When power fails, a pin rises beside the motor shaft of a robot joint and must stop it. Design the piece on the shaft that the pin catches. There are two in each arm, 3,000 a year.

Datum: the shaft's axis.
- Shaft: Ø35, turning at up to 2,020 rpm either way.
- Two flat plates, Ø47, turn with the shaft and squeeze the piece from both sides with 1,050 N. The faces are oiled, with a friction of 0.10 to 0.15.
- Pin: Ø10, parallel to the shaft, its centre at a radius of 61 mm. When raised, its top stands 2.5 mm above the piece's lower face; lowered, 0.5 mm below it.
- Posts beside the pin, and a thin stem on top of it, leave a free radius of 59 mm.

The piece must hold 2.8 N·m at the shaft, but slip below 8.3 N·m to spare the gear. After power fails the shaft may turn by a third of a turn before it is caught.

Slipping is set by the hub. With a bore of Ø35.3 and a hub of Ø45 the friction acts at about 20 mm, so the piece slips at 2 × 0.10 × 1,050 × 0.020 = 4.2 N·m, and at 6.3 N·m when the friction is 0.15. Both lie between the limits.

Three spokes give the allowed third of a turn. More would catch sooner but add weight that the pin has to stop. They end at a radius of 58.4 mm, inside the posts, and overlap the pin by 2.4 mm.

The spokes taper toward the tip, to 2.5 mm, which keeps them light and lets them bend along their whole length. At 6.3 N·m the one that is caught sees about 215 MPa. The blow when the pin catches them at full speed is much higher and needs a test, so I use hard spring steel strip, 2 mm thick, with 6 mm radii at the hub. Laser cutting makes the outline from strip that is already hard.

CAD program (CadQuery, mm):

```python
"""Large brake star."""

import math
import cadquery as cq

STAR_THICK, STAR_SPOKES, SPOKE_ROOT, SPOKE_TIP = 2, 3, 11, 2.5


def make_brake_star(brake_r, star_hub, shaft_r):
    """Light and springy, of strip at 48 HRC: stopped from full speed it takes 0.45 J with 850 N and 1250 MPa at most."""
    hub, tip = star_hub, brake_r - 2.6
    spoke = (
        cq.Workplane("XY")
        .polyline([(0, -SPOKE_ROOT / 2), (tip, -SPOKE_TIP / 2), (tip, SPOKE_TIP / 2), (0, SPOKE_ROOT / 2)])
        .close()
        .extrude(STAR_THICK)
    )
    star = cq.Workplane("XY").circle(hub).extrude(STAR_THICK)
    for k in range(STAR_SPOKES):
        star = star.union(spoke.rotate((0, 0, 0), (0, 0, 1), (k + 0.5) * 360 / STAR_SPOKES))
    star = (
        star.edges("|Z")
        .filter(lambda e: math.hypot(e.Center().x, e.Center().y) > hub + 1)
        .fillet(0.8)
    )
    star = (
        star.edges("|Z")
        .filter(lambda e: math.hypot(e.Center().x, e.Center().y) < hub + 1 and abs(e.Center().y) > 0.1)
        .fillet(6)
    )
    bore = cq.Workplane("XY").circle(shaft_r + 0.15).extrude(STAR_THICK)
    return star.cut(bore)


result = make_brake_star(brake_r=61, star_hub=22.5, shaft_r=17.5)
```
